This part closes the top of a 20 t hydraulic jack: it clamps the reservoir shell down, guides the ram and is the ram's last stop. Take the top of the shell's packing as datum. The packing is 80 to 86 mm across and the shell's mouth is 80 mm. The cylinder carries a male M72 x 2 thread from 19 to 8.3 mm below datum and ends 5 mm below. The ram is 47.85 mm in diameter and needs a 47.5 x 2 O-ring against reservoir oil. The 60 mm piston head must stop 4 mm below datum; the cylinder vents its oil just before that, so the stop never takes the rated load. With the ram down, a spring plate hangs 16 mm above datum, with a rim 92 mm inside. Floors are wet, and 8,000 are needed a year.

One piece has to seal, clamp and guide, so I forge it in C45 with its 75 mm hexagon and cut thread, bore and ring groove in one chucking. That keeps the ram true to the cylinder. The hexagon has 5 degrees of draft, and the forging carries 1.5 mm of stock on its faces.

An 88 mm flange covers the packing. Below it a 79.6 mm skirt enters the shell's mouth and centres it, with the thread inside. A relief above the thread lets the tool run out before the stop face.

The bore is 48 mm, 0.15 mm over the ram. I set the ring groove low, from 2 mm below datum to 0.5 mm above, which leaves 13 mm of unbroken land above it to take side load. The nut rises 15 mm above datum, 1 mm under the spring plate, and its corners are turned down to a cone. Paint covers only the outside.

The model, in CadQuery:

```python
"""Top nut."""

import math

import cadquery as cq


def groove(d, root, z, width):
    """The corners of a square groove in a round of diameter d. Outlines are lists of (diameter, z), z rising."""
    return [(d, z), (root, z), (root, z + width), (d, z + width)]


CYLINDER_THREAD = 72
NUT_AF, NUT_H, NUT_FLANGE_D, NUT_FLANGE_T, NUT_SKIRT_D, NUT_SKIRT, NUT_STOP = 75, 15, 88, 4.5, 79.6, 19, -4
FORGE_DRAFT, FORGE_STOCK = 5, 1.5
NUT_CROWN = [(NUT_FLANGE_D, NUT_H - 3.7), (72, NUT_H)]
NUT_OUTSIDE = [(NUT_SKIRT_D - 2, -NUT_SKIRT), (NUT_SKIRT_D, 1 - NUT_SKIRT), (NUT_SKIRT_D, 0), (NUT_FLANGE_D - 1, 0), (NUT_FLANGE_D, 0.5), (NUT_FLANGE_D, NUT_FLANGE_T + 2)]
RAM_D = 48
NUT_RING_Z = -0.75  # low down, so that the long land above it guides the ram
NUT_INSIDE = [(73, -NUT_SKIRT), (CYLINDER_THREAD, 0.5 - NUT_SKIRT), (CYLINDER_THREAD, NUT_STOP - 3), (72.6, NUT_STOP - 3), (72.6, NUT_STOP), (RAM_D + 1, NUT_STOP), (RAM_D, NUT_STOP + 0.5),
              *groove(RAM_D, 51.3, NUT_RING_Z - 1.25, 2.5), (RAM_D, NUT_H - 1.5), (RAM_D + 3, NUT_H)]


def turned(outline):
    """The solid that a turned outline encloses about the Z axis."""
    points = [(0, outline[0][1]), *[(d / 2, z) for d, z in outline], (0, outline[-1][1])]
    return cq.Workplane("XZ").polyline(points).close().revolve(360, (0, 0, 0), (0, 1, 0))


def nut_forging():
    """The top nut's hexagon and flange as forged, with stock for turning."""
    flange = NUT_FLANGE_D + 2 * FORGE_STOCK
    corner_r = NUT_AF / 2 / math.cos(math.pi / 6)
    hexagon = (
        cq.Workplane("XY", origin=(0, 0, NUT_FLANGE_T))
        .placeSketch(cq.Sketch().regularPolygon(corner_r, 6, angle=30).vertices().fillet(4))
        .extrude(NUT_H + FORGE_STOCK - NUT_FLANGE_T, taper=FORGE_DRAFT)
    )
    r = NUT_FLANGE_D / 2
    foot = cq.selectors.BoxSelector((-r, -r, NUT_FLANGE_T - 0.1), (r, r, NUT_FLANGE_T + 0.1), boundingbox=True)
    return (
        turned([(flange, -FORGE_STOCK), (flange + 0.6, FORGE_STOCK), (flange, NUT_FLANGE_T)])
        .union(hexagon)
        .edges(foot)
        .fillet(2)
    )


result = (
    nut_forging()
    .union(turned(NUT_OUTSIDE[:3]))
    .intersect(turned([*NUT_OUTSIDE, *NUT_CROWN]))
    .cut(turned(NUT_INSIDE))
)
```
